At the rear of a pneumatic cylinder, 2,000 of which are built a year, this part closes the 10 mm honed bore and lets the supply air through to the piston, at up to 8 bar and 5 to 50 °C. Taking the housing's rear face as datum, the bore has a recess 11.4 mm across and 2 mm deep, then a lead-in from 10.6 mm down to 10 mm that ends 2.5 mm deep; a screwed-on cover lies flat on the datum, with a 2 mm air hole on the bore's axis and round it an O-ring of 3.5 mm inside diameter and 1 mm cord that seals on this part. The end of the piston rod stops 20.5 mm from the datum and may overrun by 1.5 mm, and air left between piston and cover is wasted at each 80 mm stroke out.

Air pushes this plug rearward with at most 78.5 mm² x 0.8 = 63 N, and the cover is already there to take it. So the plug needs no thread: an 11.2 mm collar, 2 mm thick, is trapped between recess and cover. The collar's rear face is also the flat on which the cover's O-ring seals.

The body is 9.9 mm across and slips into the bore. Its groove, 8.4 mm in diameter, squeezes an O-ring of 1 mm cord to 0.8 mm. It starts 4.5 mm from the rear, beyond the bore's lead-in.

A plug 7 mm long would seal as well, but would leave 10 mm more of bore to fill: 0.7 cm³, or 11% of the 6.3 cm³ swept. At 17 mm it fills that room and still clears the overrunning rod by 2 mm.

The 3 mm air hole stays inside the cover's O-ring. The plug is turned from aluminium bar.

CAD program (OpenSCAD, mm):

```openscad
// Bore plug. It closes the rear of the bore and fills the room that the piston doesn't use.

$fn = 96;

SLIP = 0.1;
LEAD_IN = 0.3;
BORE = 10;
PLUG_L = 17;
PLUG_GROOVE = 4.5;
PLUG_COLLAR_D = 11.4;
PLUG_COLLAR_T = 2;
COLLAR_PLAY = 0.2;
SQUEEZED = 0.8;
GROOVE_W = 1.4;
DUCT_D = 3;
RING_GROOVE_D = BORE - 2 * SQUEEZED;

// A round piece from its half section, as [diameter, z].
module turned(outline) {
    rotate_extrude()
        polygon([for (p = outline) [p[0] / 2, p[1]]]);
}

function nose(d, z) = [[d, z - LEAD_IN], [d - 2 * LEAD_IN, z]];

// A ring to take out of a piece, down to the diameter d.
module groove(d, z, width) {
    turned([[d, z], [2 * BORE, z], [2 * BORE, z + width], [d, z + width]]);
}

PLUG_OUTSIDE = concat(
    [
        [PLUG_COLLAR_D - COLLAR_PLAY, 0],
        [PLUG_COLLAR_D - COLLAR_PLAY, PLUG_COLLAR_T],
        [BORE - SLIP, PLUG_COLLAR_T]
    ],
    nose(BORE - SLIP, PLUG_L)
);

difference() {
    turned(concat([[DUCT_D, 0]], PLUG_OUTSIDE, [[DUCT_D, PLUG_L]]));
    groove(RING_GROOVE_D, PLUG_GROOVE, GROOVE_W);
}
```
